A print carriage of about 1.5 kg runs at 300 mm/s on 12 mm rods, and an adjustable stop on the upper rod ends its travel in each direction. This part sits round the rod, glued to the stop's flat face, 26 mm wide, and meets the end of a ball bushing. The stop clamps the rod by a slit 2.5 mm wide, which crosses that face from the rod's hole upward. The bushing's steel shell is 21 mm outside; inside it lies a soft seal that must not be touched. At first contact the stop's face should be 9 mm from the bushing's end, where a proximity switch detects it. The air cylinder keeps pushing with up to 121 N. Ink mist is present. One machine holds two, so 120 are needed a year.

The seal sets the shape. A plain ring would press on it, so the contact end is recessed to 17 mm diameter and 1.5 mm deep, and only the rim meets the steel shell.

The outside is 21 mm, the same as the shell. With a 0.5 mm chamfer outside and a lead-in inside, the rim starts as a face from 18 to 20 mm, about 60 mm². At 121 N that is 2.0 MPa, and the face widens as it yields. The body behind it has 224 mm². The carriage brings only ½ × 1.5 × 0.3² = 0.07 J.

The bore is 12.5 mm, so the ring never rubs on the rod. The length is the 9 mm that the switch asks for. The plain end gives the full ring for glue, but for about 11 mm² over the stop's slit (2.5 × 4.25 mm). The slit must stay free of glue, so that the stop can still clamp.

TPU is elastic and tough enough for repeated blows. At 120 pieces a year, turning from rod needs no mould.

The model, in CadQuery:

```python
"""Stroke buffer. Its rim meets the steel shell of the bushing."""

import cadquery as cq

LEAD_IN = 0.5
RAIL_D = 12
BUFFER_D, BUFFER_L, BUFFER_PLAY = 21, 9, 0.5
BUFFER_RECESS = (17, 1.5)  # clears the bushing's seal

result = (
    cq.Workplane("XY")
    .circle(BUFFER_D / 2)
    .extrude(BUFFER_L)
    .faces(">Z")
    .workplane()
    .cboreHole(RAIL_D + BUFFER_PLAY, *BUFFER_RECESS)
    .faces(">Z")
    .edges()
    .chamfer(LEAD_IN)
)
```
